- Pivot for one claw inside a gripper head that holds a cart's bar.
- Datum: the head's mid-height.
  - Floor: inner face at −12.4, 3 mm thick, hole 5.00 mm.
  - Lid: inner face at +12.4, 3 mm thick, hole 5.10 mm, put on last.
  - Claw: 7.9 mm thick, bore 5.10 mm, boss 8 mm wide.
- Each head has two pivots. On one the claw lies against the floor, on the other against the lid; each must stay at its level.
- The claw turns by about 64°, by hand-slow motion.
- Worst load: 500 N sideways, if one claw takes a cart's whole pull.
- Nothing may stand out of floor or lid.
- 400 a year; dry indoor air with paper dust.

Both pivots can use the same pin if it is symmetrical about mid-height, so a claw fits at either end. It is turned from C45 and nickel plated.

The ends are 5.02 mm: tight in the floor's 5.00 mm hole, free in the claw and in the lid, which can then be lifted off. Between ±4.16 mm the pin thickens to 6 mm. That collar leaves 8.2 mm to floor or lid, so a 7.9 mm claw has 0.3 mm of play and cannot wander into the other claw's level.

Supported at both ends, the pin bends little. With 500 N on a claw, 5.6 mm from the near support and 22.1 mm from the far one, the moment is 2.2 N m. On a 5 mm section that is 180 MPa, about half of the steel's yield. At 30.6 mm long, the pin ends 0.1 mm inside the outer faces.

CAD program (FreeCAD, mm):

```python
"""Claw pin."""

import FreeCAD as App
import Part
from FreeCAD import Vector

T3 = 3.04
HEAD_H = 30.8
CLAW_T = 7.9
CLAW_PIN = 5
CLAW_PIN_BODY = 6
CLAW_PLAY = 0.3
TIGHT = 0.02
HEAD_ROOM = HEAD_H / 2 - T3

end, half, shoulder = CLAW_PIN + TIGHT, HEAD_H / 2 - 0.1, HEAD_ROOM - CLAW_T - CLAW_PLAY
pin = Part.makeCylinder(end / 2, 2 * half, Vector(0, 0, -half))
pin = pin.makeChamfer(0.3, [e for e in pin.Edges if isinstance(e.Curve, Part.Circle)])
body = Part.makeCylinder(CLAW_PIN_BODY / 2, 2 * shoulder, Vector(0, 0, -shoulder))
pin = pin.fuse(body).removeSplitter()

result = pin
Part.show(result)
```
